- Needed: 400 a year, two per camera head.
- Job: holds the outer rings of a bearing pair in their hub. In the pan joint the weight of all that turns, 92 kg, hangs on it.
- Datum: the end face of the last bearing's outer ring, on the joint axis.
- Bearing: outer ring 93.5 to 100 mm across. The inner ring and the turning hub beyond it reach 86.5 mm.
- Hub: 120 mm across, its end 0.6 mm below the datum, with six M4 threads on a 110 mm circle.
- A wheel turns 7 mm above the datum. Stops pass outside a radius of 63 mm.

The load is 92 × 9.81 = 900 N, or 150 N for each screw, so aluminium is enough. The ring is turned from 6061 tube and parted off.

Its 94 mm bore covers the outer ring by 3 mm a side and stays well clear of everything that turns inside. Because the hub ends 0.6 mm short, the ring presses on the bearing and never bottoms on the hub.

At 6 mm thick it leaves 1 mm under the wheel. There is no room for raised heads, so the screws are countersunk, with about 3.5 mm of metal below the cones. Those heads reach a radius of 59.5 mm. A ring as wide as the hub would leave a 0.5 mm edge there; 123 mm leaves 2 mm, and still clears the stops by 1.5 mm.

CAD program (FreeCAD, mm):

```python
"""Clamp ring."""

import math
import FreeCAD as App
import Part
from FreeCAD import Vector

LIP_D = 94
CLAMP_D = 123
CLAMP_T = 6
CLAMP_PCD = 110
THREAD = {2.5: (0.45, 2.9), 3: (0.5, 3.4), 4: (0.7, 4.5), 5: (0.8, 5.5), 6: (1, 6.6)}
SUNK_HEAD = 2.24  # across a countersunk head, in diameters


def polar(radius, angles):
    return [(radius * math.cos(math.radians(a)), radius * math.sin(math.radians(a))) for a in angles]


def circle_of(diameter, count, start=0):
    return polar(diameter / 2, [start + k * 360 / count for k in range(count)])


def on_top(z, points):
    return [Vector(x, y, z) for x, y in points]


def countersunk(shape, places, size, depth):
    """A clearance hole with the seat of an ISO 10642 head."""
    head = (SUNK_HEAD - 1) * size / 2
    holes = [Part.makeCylinder(THREAD[size][1] / 2, depth, p - Vector(0, 0, depth)) for p in places]
    seats = [Part.makeCone(size / 2, SUNK_HEAD * size / 2, head, p - Vector(0, 0, head)) for p in places]
    return shape.cut(holes).cut(seats)


def chamfered_ring(bore, outside, low, high, edge=0.3):
    base = Vector(0, 0, low)
    body = Part.makeCylinder(outside / 2, high - low, base)
    body = body.cut(Part.makeCylinder(bore / 2, high - low, base))
    return body.makeChamfer(edge, [e for e in body.Edges if isinstance(e.Curve, Part.Circle)])


CLAMP_SCREWS = circle_of(CLAMP_PCD, 6, 30)

ring = chamfered_ring(LIP_D, CLAMP_D, 0, CLAMP_T)
ring = countersunk(ring, on_top(CLAMP_T, CLAMP_SCREWS), 4, CLAMP_T)

result = ring
Part.show(result)
```
